This housing joins a robot's lower arm to its rolling forearm. Take x forward along the forearm's roll axis, y left, z up. The elbow axis runs along y at x 0, z -225.

- Elbow reducer: face y 106, Ø240 spigot, 24 M10 on Ø268.
- Elbow motor, opposite: face y 18, Ø114.3 spigot, four M12 on Ø200.
- Roll reducer: face x 322, Ø192 spigot, 16 M8 on Ø214.
- Roll motor: face x 234, axis y -125, z 27, Ø110 spigot, four M8 on Ø145. Its gears run in grease.
- Two Ø28 x 32 crash buffers with M10 studs meet a lug on the lower arm, 181 mm from the elbow axis and at y 136, at -192° and +77°. Each pushes with 70 kN. At 0° the forearm stands square to the lower arm, and plus dips it.
- Cable pipe, behind the barrel on the roll axis: face x 234, four M6 on Ø96. In front of it a Ø40 cable tube turns with the forearm, in a 40 x 55 x 8 lip seal in the gear room's rear wall.
- Line guide's bracket, on the barrel: two M8 at x 300, y ±40, z 122.
- Harness holders: a post with an M10 stud at x 149, y 96, z -131, and a tie mount with an M8 screw at x 0, y 42, z -69.

A harness with 46 mm plugs crosses from left to right. The elbow drive peaks at 9.3 kN m; the forearm loads its reducer's face with 1.2 kN m, and with 3.6 kN m in a crash. Weight here loads the shoulder. We need 400 yearly, to IP54.

Weight at the elbow counts against the shoulder motor, so the housing is aluminium A356, heat-treated to T6. Its two crossing rings and closed gear room suit a cored sand casting, with the seats milled afterwards.

A Ø304 ring holds the elbow drive and a Ø236 barrel the roll reducer. A 32 mm web joins them, with a rib along its lower edge, and a fin braces the barrel from behind. The forearm's weight and every swing pull on the fin's root, so its rim and back meet the barrel with R10. The rib runs into the ring with R8.

The roll motor's pinion gets its own case beside the barrel, open to the same grease room.

The harness passes a Ø56 window, 10 mm wider than its largest plug. One boss round that window carries both buffers. A buffer's 70 kN at 181 mm makes 12.7 kN m, more than the drive's peak, so the boss has a flared foot and a haunch toward the barrel. On its Ø28 seat, less the M10 hole, the buffer presses with 130 MPa. As cast, A356 yields at about 85 MPa, so the casting is heat-treated to T6, which yields from about 165 MPa. Quenching can warp it, so its seats are milled after that.

The elbow reducer's M10 threads are 24 mm deep, so that its screws can enter the aluminium by two diameters.

The model, in CadQuery:

```python
"""Elbow housing."""

import math
import cadquery as cq

ELBOW_RISE = 225  # J3 to J4
LIMITS = {"J1": (-185, 185), "J2": (-90, 135), "J3": (-190, 75), "J4": (-360, 360), "J5": (-125, 125), "J6": (-360, 360)}  # the controller's
OVERRUN = 2  # degrees from a limit of J2 or J3 to its buffer. J1 turns more than once round, and is limited by the controller alone
DRAFT = math.tan(math.radians(1.5))
STOCK = 3  # on cast faces that are machined
LEAD_IN = 0.8
DRILL_POINT = 140
PITCH = {4: 0.7, 5: 0.8, 6: 1, 8: 1.25, 10: 1.5, 12: 1.75, 16: 2, 20: 2.5}
TAP_DRILL = {4: 3.3, 5: 4.2, 6: 5, 8: 6.8, 10: 8.5, 12: 10.2, 16: 14, 20: 17.5}
O_RING_CORD = 3
GROOVE_DEPTH = 2.4
GROOVE_WIDTH = 4
POST_THREAD = 10
SHORT_BUFFER = {"length": 32, "stroke": 18}
BUFFER_DIAMETER = 28
BUFFER_STUD = (10, 14)


def facing(way, x=0, y=0, z=0):
    """A place whose z looks along one axis of its link."""
    normal = cq.Vector(*(float(way[0] + "1") * (way[1] == axis) for axis in "XYZ"))
    x_dir = cq.Vector(0, 1, 0) if way[1] == "X" else cq.Vector(1, 0, 0)
    return cq.Location(cq.Plane(cq.Vector(x, y, z), x_dir, normal))


def move(x=0, y=0, z=0):
    return cq.Location((x, y, z))


def spin(angle):
    return cq.Location((0, 0, 0), (0, 0, 1), angle)


FLIP = cq.Location((0, 0, 0), (1, 0, 0), 180)


def polar(radius, angle):
    return radius * math.cos(math.radians(angle)), radius * math.sin(math.radians(angle))


def circle_of(at, diameter, count, first=None):
    """Places on a bolt circle, straddling the axes unless the first angle is given."""
    first = 180 / count if first is None else first
    return [at * move(*polar(diameter / 2, first + 360 * k / count)) for k in range(count)]


def oblong(x0, x1, y0, y1, radius=0):
    return [(x0, y0, radius), (x1, y0, radius), (x1, y1, radius), (x0, y1, radius)]


def octagon(across, corner, radius=0):
    a, b = across / 2, across / 2 - corner
    return [(x, y, radius) for x, y in ((a, -b), (a, b), (b, a), (-b, a), (-a, b), (-a, -b), (-b, -a), (b, -a))]


def corners(points):
    """For each corner (x, y, radius) of a polygon: where its round begins, its middle and its end."""
    spots, out = [cq.Vector(*p[:2]) for p in points], []
    for k, (here, point) in enumerate(zip(spots, points)):
        radius = point[2] if len(point) > 2 else 0
        back, on = (spots[k - 1] - here).normalized(), (spots[(k + 1) % len(spots)] - here).normalized()
        half = math.acos(max(-1, min(1, back.dot(on)))) / 2
        run = radius / math.tan(half)
        middle = here + (back + on).normalized() * (radius / math.sin(half) - radius) if radius else None
        out.append((here + back * run, middle, here + on * run))
    return out


def outline(points, at=cq.Location()):
    """A closed wire through corners (x, y) or (x, y, radius)."""
    rounds = corners(points)
    here = rounds[0][0]
    wire = cq.Workplane(cq.Plane(at)).moveTo(here.x, here.y)
    for start, middle, end in rounds:
        if (start - here).Length > 1e-6:
            wire = wire.lineTo(start.x, start.y)
        if middle is not None:
            wire = wire.threePointArc((middle.x, middle.y), (end.x, end.y))
        here = end
    return wire.close()


def inset(points, by):
    """A counterclockwise polygon with its sides moved inward."""
    spots, out = [cq.Vector(*p[:2]) for p in points], []
    for k, (here, point) in enumerate(zip(spots, points)):
        a, b = (here - spots[k - 1]).normalized(), (spots[(k + 1) % len(spots)] - here).normalized()
        moved = here + cq.Vector(-a.y - b.y, a.x + b.x) * (by / (1 + a.dot(b)))
        radius = point[2] if len(point) > 2 else 0
        out.append((moved.x, moved.y, radius and radius - by * math.copysign(1, a.cross(b).z)))
    return out


def pad(points, low, high, at=cq.Location()):
    """Extrudes an outline between two heights of a place."""
    return outline(points, at * move(z=low)).extrude(high - low)


def drafted(points, low, parting, high, at=cq.Location()):
    """Extrudes an outline both ways from the parting, with draft."""
    levels = sorted({low, parting, high})
    wires = [outline(inset(points, abs(h - parting) * DRAFT), at * move(z=h)).val() for h in levels]
    return cq.Workplane(obj=cq.Solid.makeLoft(wires, True))


def turn(profile, at=cq.Location(), arc=360):
    """Revolves corners (radius, height) or (radius, height, round) about the z of a place."""
    upright = at * cq.Location((0, 0, 0), (1, 0, 0), 90)
    return outline(profile, upright).revolve(arc, (0, 0, 0), (0, 1, 0))


def ring(inner, outer, low, high, at=cq.Location()):
    return turn(oblong(inner / 2, outer / 2, low, high), at)


def seat(at, diameter, depth):
    """A bore below a face, with its lead-in."""
    r = diameter / 2
    return turn([(0, -depth), (r, -depth), (r, -LEAD_IN), (r + LEAD_IN, 0), (0, 0)], at)


def middle_of(edge):
    return edge.positionAt(0.5)


def seam(before, feature, after):
    """The edges that came about where a feature meets the part."""
    old = before.edges().vals() + feature.edges().vals()
    return cq.Compound.makeCompound(after.edges().vals()).cut(*old).Edges()


def blend(before, feature, after, radius, where=lambda middle: True):
    """Fillets the seam that the last feature made."""
    edges = [e for e in seam(before, feature, after) if where(middle_of(e))]
    return after.newObject(edges).fillet(radius)


def holes(places, drill, depth, thread=0, thread_depth=0, sink=0, sink_depth=0, point=DRILL_POINT):
    """Cutters for a group of holes, each with its counterbore, thread and drill point."""
    steps = [(d / 2, z) for d, z in ((sink, sink_depth), (thread, thread_depth), (drill, depth)) if d]
    profile, top = [(0, 0)], 0
    for r, z in steps:
        profile += [(r, -top), (r, -z)]
        top = z
    profile.append((0, -top - drill / 2 / math.tan(math.radians(point / 2))))
    tool = turn(profile).val()
    return [tool.moved(place) for place in places]


def tapped(places, size, depth, sink=0, sink_depth=0):
    return holes(places, TAP_DRILL[size], depth + 3 * PITCH[size], size, depth, sink, sink_depth)


def ports(places, depth, thread_depth=None, sink=0, sink_depth=0):
    """Grease and gas ports, M10x1 to DIN 3852."""
    return holes(places, 9, depth + 3, 10, thread_depth or depth, sink, sink_depth)


def zero_holes(*places):
    """Each joint has one in both its links. The pins of the mastering gauge enter the pair only when the joint stands at zero"""
    return holes(places, 4, 7, point=118)


def stop_holes(seats, depth=BUFFER_STUD[1] + 4):
    return tapped(seats, BUFFER_STUD[0], depth)


ARM_MOTOR = {"spigot": 114.3, "bolt_circle": 200}  # J2 and J3
J4_MOTOR = {"spigot": 110, "bolt_circle": 145}
J3_REDUCER = {"spigot": 240, "case_bolts": (268, 24)}
J4_REDUCER = {"spigot": 192, "case_bolts": (214, 16)}
SPIGOT_DEPTH = 12
MODULE = 2
J4_TEETH = (36, 92)
J4_MOTOR_AT = polar(MODULE * sum(J4_TEETH) / 2, 168)
MOTOR_FACE, CASE_FACE, POCKET_FLOOR = 18, 106, 38  # across the J2 and J3 rings
GEARCASE_BACK, GEARCASE_FRONT = 234, 322
J3_AXIS = facing("+Y", z=-ELBOW_RISE)
J3_SEAT = J3_AXIS * move(z=CASE_FACE)
J3_MOTOR_SEAT = J3_AXIS * move(z=MOTOR_FACE)
J4_AXIS = facing("+X")
J4_SEAT = facing("+X", GEARCASE_FRONT)
J4_MOTOR_SEAT = facing("+X", GEARCASE_BACK, *J4_MOTOR_AT) * spin(-90)


def case_bolts(reducer, at):
    return circle_of(at, *reducer["case_bolts"])


def motor_bolts(motor, at):
    return circle_of(at, motor["bolt_circle"], 4)


def motor_ring_bore(motor):
    return round(motor["spigot"] + 8)


def motor_seat(at, motor, depth):
    """The bore for a motor's spigot, and the groove for the O-ring under its flange."""
    inner = motor_ring_bore(motor) + O_RING_CORD - GROOVE_WIDTH
    return seat(at, motor["spigot"], depth).union(ring(inner, inner + 2 * GROOVE_WIDTH, -GROOVE_DEPTH, 0, at))


def ring_ports(at):
    """Inlet and air vent of the J2 or J3 grease room, below and above the motor. The outlet lies beyond the reducer, in the arm's hub."""
    return ports(circle_of(at * FLIP, 206, 2, 90), POCKET_FLOOR - MOTOR_FACE + 3)


CLAMP_OFFSET = 28
PIPE_BOLTS = 96
PIPE_SPOT = 112
POST_FOOT = 96


def ring_hollows(at, face, recess, reducer):
    """The motor's recess, the reducer's pocket and the hole between them, as cast."""
    pocket, hole, floor = reducer["spigot"] / 2 - STOCK, ARM_MOTOR["spigot"] / 2 - STOCK, MOTOR_FACE - STOCK
    return turn([(0, face - 60), (recess + 3, face - 60), (recess, floor, 3), (hole, floor), (hole + 0.6, POCKET_FLOOR), (pocket - 2, POCKET_FLOOR, 4),
                 (pocket, CASE_FACE + STOCK + 1), (0, CASE_FACE + STOCK + 1)], at)


def ring_seats(part, at, radius, reducer):
    return (
        part.cut(ring(0, 2 * radius + 2, CASE_FACE, CASE_FACE + 2 * STOCK, at))
        .cut(seat(at * move(z=CASE_FACE), reducer["spigot"], SPIGOT_DEPTH))
        .cut(ring(0, MOTOR_SPOT, MOTOR_FACE - 2 * STOCK, MOTOR_FACE, at))
        .cut(motor_seat(at * move(z=MOTOR_FACE) * FLIP, ARM_MOTOR, POCKET_FLOOR - MOTOR_FACE + 1))
    )


MOTOR_SPOT = 228  # the faced circle under a main motor
STOP_LUG_HALF = 76
STOP_LUG_DROP = 181
J3_RING_RADIUS, J3_RING_FACE, J3_RECESS = 152, -20, 119
BARREL_RADIUS, GEARCASE_WALL = 118, 16
WEB = [(-105, -170), (60, -320), (163, -226, 80), (300, -108), (300, -52), (-60, -52, 40)]  # x, z
WEB_POCKET = [(-140, -225), (92, -225), (294, -90), (294, -30), (-140, -30)]  # it leaves a rib along the web's lower edge
POCKET_END, POCKET_END_FACE = [(250, -125), (296, -90), (250, -90)], 30  # fills the pocket's tip under the barrel
RIB_ROUND, RIB_BARREL_FILLET, RIB_RING_FILLET = 7, 6, 8
FIN = [(-90, -130), (250, -100), (250, 62), (100, 38, 120), (-12, 52, 50), (-96, -36, 30)]
FIN_RIM_FACE = 50  # a rim round the fin's top and rear, and a rib across it, leave two bays
FIN_ROOT_FILLET = 10  # where the fin's rim and back meet the barrel
FIN_BAYS = [[(-78, -140), (62, -140), (62, 28, 8), (-7, 37, 36), (-82, -42, 16)], [(74, -140), (260, -140), (260, 49), (100, 24, 134), (74, 27, 6)]]
GEARCASE = [(-178, -28, 14), (-122, -28, 14), (-70, -84), (-40, 104), (-84, 81, 30), (-178, 81, 14)]
GEARCASE_NOSE, GEARCASE_PLUG = 314, move(284, -128, 86)
WEB_FACE, WEB_BACK, FIN_FACE, FIN_BACK = -12, 100, 68, 94
MOTOR_BOSS, MOTOR_BOSS_DEPTH = 136, 26
WEB_WINDOW = (197, -99, 56)  # x, z, diameter: an M40 plug passes beside the bundle
FIN_PAD = facing("-Y", -30, FIN_RIM_FACE - 2, 8)
ELBOW_CLAMP = move(0, 42, J3_RING_RADIUS + 4 - ELBOW_RISE) * spin(180)  # on a pad on the ring
J4_SEAL = (40, 55, 8)
BRACKET_X, BRACKET_Y, BRACKET_FOOT = 300, (-40, 40), 122  # two bosses on the barrel
J3_POST = J3_AXIS * spin(-23) * move(174, -CLAMP_OFFSET, POST_FOOT)
J3_STOPS = [cq.Location((0, 0, -ELBOW_RISE), (0, 1, 0), -limit - s * OVERRUN) * facing(way, s * (STOP_LUG_HALF - 1 + SHORT_BUFFER["length"]), 136, -STOP_LUG_DROP)
            for limit, s, way in zip(LIMITS["J3"], (-1, 1), ("+X", "-X"))]
STOP_BOSS_AT, STOP_BOSS_TOP = J3_AXIS * spin(-90 - sum(LIMITS["J3"]) / 2), 153
STOP_BOSS = [(191, -46, 3), (218, -73.5, 8), (282, -36, 36), (282, 36, 36), (218, 73.5, 8), (191, 46, 3)]
BOSS_FLARE, BOSS_FLARE_AT = [(0, 90), (72, 90), (36, 110, 14), (33, 124), (0, 124)], STOP_BOSS_AT * move(246, -15)
HAUNCH_FOOT, HAUNCH_LENGTH, HAUNCH_FROM, HAUNCH_ARC = 90, 70, -37, 35
ELBOW_HOLES = {
    "J3 case": holes(case_bolts(J3_REDUCER, J3_SEAT), 8.5, 66, 10, 24),
    "J3 face": holes(case_bolts(J3_REDUCER, J3_AXIS * move(z=J3_RING_FACE) * FLIP), 9, 64),
    "J3 motor": tapped(motor_bolts(ARM_MOTOR, J3_MOTOR_SEAT * FLIP), 12, 24),
    "J4 case": tapped(case_bolts(J4_REDUCER, J4_SEAT), 8, 22),
    "J4 motor": tapped(motor_bolts(J4_MOTOR, J4_MOTOR_SEAT * FLIP), 8, 20),
    "pipe": tapped(circle_of(facing("-X", GEARCASE_BACK), PIPE_BOLTS, 4), 6, 19),
    "side pad": tapped([facing("-Y", GEARCASE_BACK + 13, J4_MOTOR_AT[0] - MOTOR_BOSS / 2, J4_MOTOR_AT[1] + z) for z in (-36, 36)], 8, 10),
    "index": tapped([facing("-Y", x, -112, -78) for x in (268, 292)], 6, 10),
    "clamp": tapped([ELBOW_CLAMP], 8, 16),
    "fin pad": tapped([FIN_PAD * move(x, y) for x, y in ((-4, -11), (14, -11), (14, 7))], 6, 12),
    "J3 grease": ring_ports(J3_MOTOR_SEAT),
    "grease": ports([GEARCASE_PLUG], 24, 14, 18, 3),
    "drains": ports([facing("-X", GEARCASE_BACK - STOCK, *polar(80, a)) for a in (60, 110, 228)], 23),
    "bracket": tapped([move(BRACKET_X, y, BRACKET_FOOT) for y in BRACKET_Y], 8, 17),
    "J3 post": tapped([J3_POST * move(z=4)], POST_THREAD, 24, 26, 4),
    "stops": stop_holes(J3_STOPS),
    "zero": zero_holes(facing("-X", 2 - J3_RING_RADIUS, 92, -ELBOW_RISE), facing("+Y", GEARCASE_FRONT - 14, BARREL_RADIUS)),
}


def elbow_room():
    """The J4 gear room, with a print at each end."""
    inside, floor = J4_REDUCER["spigot"] / 2, GEARCASE_BACK + GEARCASE_WALL
    room = turn([(0, 168), (23, 178), (23, floor), (inside + 2, floor, 5), (inside + 2, 303), (inside - STOCK, 308), (inside - STOCK, 375), (0, 400)], J4_AXIS)
    return room.union(turn([(0, 224), (43, 224), (43, 297, 3), (11, 297), (10, 305), (0, 305)], facing("+X", 0, *J4_MOTOR_AT)))


def along_rib(edge):
    return middle_of(edge).x > 100 and middle_of(edge).z < -140


def elbow_casting():
    side, back, motor = facing("-Y"), GEARCASE_BACK - STOCK, facing("+X", 0, *J4_MOTOR_AT)

    gearcase = pad(GEARCASE, back, GEARCASE_NOSE, J4_AXIS)
    gearcase = gearcase.faces(">X").edges().filter(lambda e: middle_of(e).y < -100).fillet(8)

    fin = pad(FIN, -FIN_BACK, -FIN_RIM_FACE, side).edges("not |Y").fillet(6)
    for bay in FIN_BAYS:
        fin = fin.cut(pad(bay, -FIN_FACE, 0, side))

    web = drafted(WEB, -WEB_BACK, 0, -WEB_FACE, side).cut(pad(WEB_POCKET, -FIN_FACE, 20, side))
    web = web.edges().filter(lambda e: along_rib(e) and round(middle_of(e).y) in (WEB_FACE, WEB_BACK)).fillet(RIB_ROUND)
    web = web.union(fin)

    barrel = ring(0, 2 * BARREL_RADIUS, back, GEARCASE_FRONT + STOCK, J4_AXIS)
    casting = web.union(barrel)
    roots = seam(web, barrel, casting)
    casting = casting.newObject([e for e in roots if middle_of(e).z > -10]).fillet(FIN_ROOT_FILLET)
    casting = casting.newObject([e for e in roots if middle_of(e).y < 0]).fillet(RIB_BARREL_FILLET)
    casting = casting.union(pad(POCKET_END, -FIN_FACE - 1, -POCKET_END_FACE, side))
    casting = casting.edges().filter(lambda e: along_rib(e) and round(middle_of(e).y) == FIN_FACE).fillet(RIB_ROUND)

    casting = blend(casting, gearcase, casting.union(gearcase), 8)
    casting = (
        casting.union(pad(octagon(MOTOR_BOSS, 7, 5), back, GEARCASE_BACK + MOTOR_BOSS_DEPTH, motor))
        .union(drafted(oblong(255, 305, -91, -65, 11), 60, 60, 112, side))
        .union(turn([(0, -8), (17, -8), (14, 0, 2), (0, 0)], GEARCASE_PLUG))
    )
    for y in BRACKET_Y:
        boss = pad(oblong(BRACKET_X - 20, BRACKET_X + 17, y - 10, y + 10, 6), 100, BRACKET_FOOT)
        casting = blend(casting, boss, casting.union(boss), 3)

    j3_ring = turn([(0, J3_RING_FACE), (J3_RING_RADIUS - 0.5, J3_RING_FACE, 6), (J3_RING_RADIUS, 0), (J3_RING_RADIUS - 3, CASE_FACE + STOCK), (0, CASE_FACE + STOCK)], J3_AXIS)
    casting = blend(casting, j3_ring, casting.union(j3_ring), RIB_RING_FILLET, lambda middle: middle.y < 0)
    casting = (
        casting.cut(ring_hollows(J3_AXIS, J3_RING_FACE, J3_RECESS, J3_REDUCER))
        .union(turn(BOSS_FLARE, BOSS_FLARE_AT))
        .union(turn([(HAUNCH_FOOT, back - HAUNCH_LENGTH), (BARREL_RADIUS, back), (HAUNCH_FOOT, back)], J4_AXIS * spin(HAUNCH_FROM), HAUNCH_ARC))
        .union(drafted(STOP_BOSS, FIN_BACK - 4, FIN_BACK - 4, STOP_BOSS_TOP, STOP_BOSS_AT))
    )

    window = ring(0, WEB_WINDOW[2], -20, STOP_BOSS_TOP + 1, facing("+Y", WEB_WINDOW[0], 0, WEB_WINDOW[1]))
    casting = blend(casting, window, casting.cut(window), 5)
    return (
        casting.union(drafted([(-26, -20, 6), (24, -20, 6), (24, 30, 6)], -24, -24, 0, FIN_PAD))
        .union(pad(oblong(-13, 13, -13, CLAMP_OFFSET + 10, 4), -9, 0, ELBOW_CLAMP))
        .cut(elbow_room())
    )


# The A356 casting is heat-treated to T6 before it is milled: a buffer presses its seat with 130 MPa
elbow = ring_seats(elbow_casting(), J3_AXIS, J3_RING_RADIUS, J3_REDUCER)
elbow = (
    elbow.cut(ring(0, 2 * BARREL_RADIUS + 10, 0, 2 * STOCK, J4_SEAT))
    .cut(seat(J4_SEAT, J4_REDUCER["spigot"], SPIGOT_DEPTH + 8))
    .cut(seat(facing("+X", GEARCASE_BACK + GEARCASE_WALL), *J4_SEAL[1:]))
    .cut(pad(oblong(-70, 70, -70, 70, 10), -2 * STOCK, 0, J4_MOTOR_SEAT))
    .cut(ring(0, PIPE_SPOT, -2 * STOCK, 0, facing("+X", GEARCASE_BACK)))
    .cut(motor_seat(J4_MOTOR_SEAT * FLIP, J4_MOTOR, 6))
)
for stop in J3_STOPS:
    elbow = elbow.cut(pad(oblong(-BUFFER_DIAMETER / 2 - 1, 20, -30, 30), 0, 5, stop))

result = elbow.cut(cq.Workplane().newObject([tool for group in ELBOW_HOLES.values() for tool in group]))
```
